Two tubes in a deposition machine's pumping line end at vacuum valves, and each needs this part so that it can be clamped on and taken off again.

Everything is concentric, and depths count from the part's sealing face. The tube, 304, is 76 mm outside and 70 mm inside; it ends 7 mm behind the face and is welded on. A centring ring with a 69.7 mm lip enters the part by 2 mm. It carries an O-ring of 73 mm bore and 5.3 mm cord and holds the faces 3.9 mm apart. Four claws, screwed to the valve, grip from behind: their toes lie between 82 and 89 mm diameter and press at 10 mm depth, and their bodies begin at 96 mm.

The joint carries about 100 N when vented and sees silane, ammonia and fluorine compounds under vacuum. We need 50 a year.

The part is a ring of 304, which welds to the tube and stands the gases. It is turned from hollow bar, since a 70 mm bore in solid bar would be mostly chips.

**Front:** the face is flat and covers the whole O-ring. The 70 mm bore takes the centring ring's 69.7 mm lip and runs on flush into the tube.

**Back:** a socket 76.2 mm across and 5 mm deep seats the tube 7 mm behind the face and keeps it square for welding.

**Claws:** a groove from 80 to 90 mm diameter, turned 2 mm deep into the 12 mm thick ring, takes their toes. On a plain back they could slip outward as they are tightened. Under the toes 10 mm of steel remain. The 95 mm outside leaves 0.5 mm to the claws' bodies.

After welding it is passivated.

The part in build123d (millimetres):

```python
"""Valve flange. ISO-K63 flange with its claw groove and a welding socket."""

from build123d import *

Z = Vector(0, 0, 1)
CUT = Mode.SUBTRACT
ISO_K_D = 95
ISO_RECESS = 70
ISO_T = 12
ISO_TUBE = 76
CLAW_GROOVE, ISO_SOCKET_FLOOR = (ISO_K_D - 5, ISO_K_D - 15, 2), 7  # outside, inside, depth


def seat(origin, axis=Z, x_dir=None):
    """The place whose z runs along axis."""
    return Location(Plane(origin=Vector(origin), x_dir=x_dir, z_dir=axis))


def rod(d, starts, way, length, mode=Mode.ADD):
    with Locations(*[seat(start, way) for start in starts]):
        Cylinder(d / 2, length, align=(Align.CENTER, Align.CENTER, Align.MIN), mode=mode)


def turn(profile, mode=Mode.ADD, arc=360):
    """Revolves (radius, z) corners about z."""
    with BuildSketch(Plane.XZ.rotated((0, 0, -arc / 2 if arc < 360 else 0))) as section:
        Polygon(*profile, align=None)
    revolve(section.sketch, Axis.Z, arc, mode=mode)


def ring(outside, bore, z, mode=Mode.ADD):
    turn([(bore / 2, z[0]), (outside / 2, z[0]), (outside / 2, z[1]), (bore / 2, z[1])], mode)


def drill(d, mouths, way, depth):
    rod(d, mouths, way, depth, CUT)


outside, inside, depth = CLAW_GROOVE
with BuildPart() as flange:
    ring(ISO_K_D, ISO_RECESS, (0, ISO_T))
    ring(outside, inside, (ISO_T - depth, ISO_T), CUT)
    drill(ISO_TUBE + 0.2, [ISO_SOCKET_FLOOR * Z], Z, ISO_T)

result = flange.part
```
